A rover's digging ladder swings on a cross shaft carried by two towers. This piece ties the left tower to the frame rail. Measure x rearward from the shaft's axis and height from the rail's underside.

- Rail: 40 mm high. The piece lies on its inner face, which has nut slots for M5 at heights 10 and 30.
- Tower upright: a slotted bar from x −10 to 10 and height 0 to 144. Its outer face, with one upright M5 slot in the middle, lies against this piece.
- Tower top plate: underside at height 144, with M5 bolts at x −75, −50 and −25, 16 mm inboard of the rail's face.
- Load: 1,500 N fore and aft on the shaft, at height 157.
- The ladder moves past, so stay within 65 mm of the rail's face.
- Outdoor use in abrasive dust; one a year.

The thrust acts 117 mm above the rail's top and tries to rock the tower fore and aft. A sheet standing in that plane resists it best, so I use 3 mm 5052-H32, laser cut and bent twice.

Just above the rail the sheet is 105 mm long. Its section modulus is 3 × 105² / 6 = 5,510 mm³, so the stress is 1,500 × 117 / 5,510 = 32 MPa, far below the alloy's yield.

The foot runs back along the rail to 100 mm behind the shaft. Eight M5 screws in both slots then spread over 163 mm. Three more hold the upright.

A 70 mm flange at the top, 24 mm wide, bolts to the tower's top plate. It takes the thrust straight into the sheet, instead of through the screws in the upright's end. Reliefs at its ends let it bend cleanly. The front edge is bent inward by 63 mm and stiffens the free edge. Powder coating finishes it.

CAD program (build123d, mm):

```python
"""Left tower cheek. Its outer face lies on y = 0, and y points inboard. The shaft's axis is at x = -250, and the rail's underside at z = 235."""

from build123d import *

CELL = 20
CLEAR = {3: 3.4, 4: 4.5, 5: 5.5, 8: 9}  # ISO 273 medium
RAIL_Z = 255
RAIL_LOW = RAIL_Z - 20
RAIL_TOP = RAIL_Z + 20
RAIL_SLOTS = (RAIL_Z - 10, RAIL_Z + 10)
PIVOT = (-250, 392)  # the ladder's swing axis
PIVOT_FLAT = 16
CHEEK_T, CHEEK_FRONT, CHEEK_FOOT, CHEEK_TAB, CHEEK_TAB_H = 3, -345, -150, 25, 20
TOP_T = 5
TOWER_TOP = PIVOT[1] - PIVOT_FLAT / 2 - TOP_T
CHEEK_TO_RAIL = [(x, z) for x in (-325, -295, -190, -162) for z in RAIL_SLOTS]
CHEEK_TO_UPRIGHT = [(PIVOT[0], z) for z in (288, 326, 364)]
LEDGE_X, LEDGE_L, LEDGE_W = -300, 70, 24  # the cheek's top flange takes the pivot's thrust from the tower top
LEDGE_BOLTS = [(LEDGE_X + 25 * k, 16) for k in (-1, 0, 1)]  # x, and in from the cheek's outer face


def drill(spots, d, along, length):
    """Holes in the part at hand, each with its middle at a spot."""
    with Locations(*[Plane(spot, z_dir=along) for spot in spots]):
        Cylinder(d / 2, length, mode=Mode.SUBTRACT)


def bent_section(points, t, radius):
    """The section of bent sheet: one face runs through the points, the metal lies to their left."""
    line = [Vector(p) for p in points]
    ways = [(b - a).normalized() for a, b in zip(line, line[1:])]
    lefts = [Vector(-w.Y, w.X) for w in (ways[0], *ways, ways[-1])]
    other = [p + (a + b) * (t / (1 + a.dot(b))) for p, a, b in zip(line, lefts, lefts[1:])]
    with BuildSketch() as section:
        Polygon(*line, *other[::-1], align=None)
        for k, (a, b) in enumerate(zip(ways, ways[1:]), 1):
            outer, inner = (line[k], other[k]) if a.cross(b).Z > 0 else (other[k], line[k])
            fillet(section.vertices().sort_by_distance(outer)[0], radius + t)
            fillet(section.vertices().sort_by_distance(inner)[0], radius)
    return section.sketch


rear, width = PIVOT[0] + 10, 3 * CELL + CHEEK_T
with BuildPart() as cheek:
    corner = bent_section([(CHEEK_FRONT, width), (CHEEK_FRONT, 0), (rear, 0)], CHEEK_T, CHEEK_T)
    extrude(Plane.XY.offset(RAIL_LOW) * corner, amount=TOWER_TOP - RAIL_LOW, dir=(0, 0, 1))
    with BuildSketch(Plane.XZ):
        Polygon((rear, RAIL_LOW), (CHEEK_FOOT, RAIL_LOW), (CHEEK_FOOT, RAIL_TOP + CHEEK_TAB_H), (CHEEK_FOOT - CHEEK_TAB, RAIL_TOP + CHEEK_TAB_H), (CHEEK_FOOT - CHEEK_TAB, RAIL_TOP), (rear, RAIL_TOP), align=None)
    extrude(amount=CHEEK_T, dir=(0, 1, 0))
    with Locations((LEDGE_X, 0, TOWER_TOP)):
        Box(LEDGE_L + 2 * CHEEK_T, 2 * CHEEK_T, 5 * CHEEK_T, mode=Mode.SUBTRACT)  # bend reliefs
    ledge = bent_section([(LEDGE_W, TOWER_TOP), (0, TOWER_TOP), (0, TOWER_TOP - 3 * CHEEK_T)], CHEEK_T, CHEEK_T)
    extrude(Plane.YZ.offset(LEDGE_X) * ledge, amount=LEDGE_L / 2, both=True)
    drill([(x, y, TOWER_TOP) for x, y in LEDGE_BOLTS], CLEAR[5], (0, 0, 1), 2 * CHEEK_T)
    drill([(x, 0, z) for x, z in CHEEK_TO_RAIL + CHEEK_TO_UPRIGHT], CLEAR[5], (0, 1, 0), 2 * CHEEK_T)

result = cheek.part
```
